Design the plate that closes the rear window of a coating robot's base, sealed to IP67, and carries its plug-in points; 300 are needed a year. Measured from the base's middle plane and the floor, the window spans ±36 mm (±44 mm at heights of 45 to 65 mm, narrowing to ±28 mm at its lower edge) and heights of 31 to 135 mm, six M4 threads round it lie at ±44 mm and heights of 27, 83 and 139 mm, and the plate must stay between 18 and 150 mm. It takes a power connector centred at 74 mm (body 34 × 58 mm with corners rounded to 2 mm, sealed flange 43 mm wide, four M4 screws on 32 × 83 mm entering 5 mm), an M6 air inlet and an M12 × 1 socket with 14 mm hexagon, both with sealing rings and needing room for a socket spanner, and inside, centred at 97 mm, a circuit board on four M3 studs, 6 mm long and 60 × 52 mm apart.

Threads enter this plate from both faces, and a hole that broke through would leak. That sets the thickness: an M3 stud of 6 mm needs a hole about 8.1 mm deep with its drill point, so 9.5 mm leaves over 1 mm of closed metal. The connector's M4 holes are blind too.

I mill it from 6061-T6 and paint it. At 102 × 126 mm it overlaps the window by 7 mm at its widest part and 11 mm above and below, enough for a flat gasket. Six 4.5 mm holes match the base's threads.

The connector's cut-out is 35 × 60 mm, just clear of its body; the connector's sealed flange closes it, with 4 mm of overlap at each side. Air inlet and encoder socket are tapped right through at 37 mm to either side, 55 mm up; their own sealing rings close these two holes. There the corners of the socket's hexagon pass 7 mm clear of the connector's flange, which lets a spanner in, and both still open into the wide part of the window.

The model, in OpenSCAD:

```openscad
// Connector panel, lying flat: X = 0 is the base's middle plane, Y the height above the floor, and Z points outward from the plate's inner face.

$fn = 96;
eps = 0.5;

function PITCH(d) = lookup(d, [[3, 0.5], [4, 0.7]]);
CLEARANCE = 4.5;  // M4
DRILL_POINT = 140;
PANEL_W = 102;
PANEL_H = 126;
PANEL_T = 9.5;
PANEL_Z = 83;
PANEL_CORNER = 6;
PANEL_SCREWS = [for (y = [-44, 44], z = [-56, 0, 56]) [y, PANEL_Z + z]];
CONNECTOR_Z = 74;  // size 10B bulkhead housing
CONNECTOR_SCREWS = [32, 83];
CONNECTOR_CUTOUT = [35, 60];
CUTOUT_CORNER = 3.3;
INLET_Y = 37;
INLET_Z = 55;
AIR_INLET = [-INLET_Y, INLET_Z];
ENCODER_INLET = [INLET_Y, INLET_Z];
BOARD_Z = 97;
BOARD_HOLES = [60, 52];

CONNECTOR_HOLES = [for (u = [-1, 1], v = [-1, 1])
    [u * CONNECTOR_SCREWS[0] / 2, CONNECTOR_Z + v * CONNECTOR_SCREWS[1] / 2]];
SPACER_HOLES = [for (u = [-1, 1], v = [-1, 1])
    [u * BOARD_HOLES[0] / 2, BOARD_Z + v * BOARD_HOLES[1] / 2]];
CONNECTOR_ENGAGED = 5;
SPACER_STUD = 6;

module panel_rectangle(size, corner, middle = PANEL_Z) {
    translate([0, middle])
        offset(r = corner)
            square([size[0] - 2 * corner, size[1] - 2 * corner], center = true);
}

module through_hole(point, d) {
    translate([point[0], point[1], -eps])
        cylinder(d = d, h = PANEL_T + 2 * eps);
}

// As shallow as a screw that enters so far allows, in a wall that must stay tight.
// Goes down from Z = 0.
module blind_tap(d, engaged) {
    depth = floor(10 * (engaged + 1.5 * PITCH(d) + 0.1)) / 10;
    core = d - PITCH(d);
    deep = depth + 1.6 * PITCH(d);
    point = core / 2 / tan(DRILL_POINT / 2);
    rotate_extrude()
        polygon([
            [0, -deep - point],
            [core / 2, -deep],
            [core / 2, -depth],
            [d / 2, -depth],
            [d / 2, eps],
            [0, eps]
        ]);
}

difference() {
    linear_extrude(PANEL_T)
        panel_rectangle([PANEL_W, PANEL_H], PANEL_CORNER);

    // cut-out
    translate([0, 0, -eps])
        linear_extrude(PANEL_T + 2 * eps)
            panel_rectangle(CONNECTOR_CUTOUT, CUTOUT_CORNER, CONNECTOR_Z);

    // panel screws
    for (p = PANEL_SCREWS)
        through_hole(p, CLEARANCE);

    // connector screws
    for (p = CONNECTOR_HOLES)
        translate([p[0], p[1], PANEL_T])
            blind_tap(4, CONNECTOR_ENGAGED);

    // board spacers
    for (p = SPACER_HOLES)
        translate([p[0], p[1], 0])
            mirror([0, 0, 1])
                blind_tap(3, SPACER_STUD);

    // air inlet
    through_hole(AIR_INLET, 6);

    // encoder socket
    through_hole(ENCODER_INLET, 12);
}
```
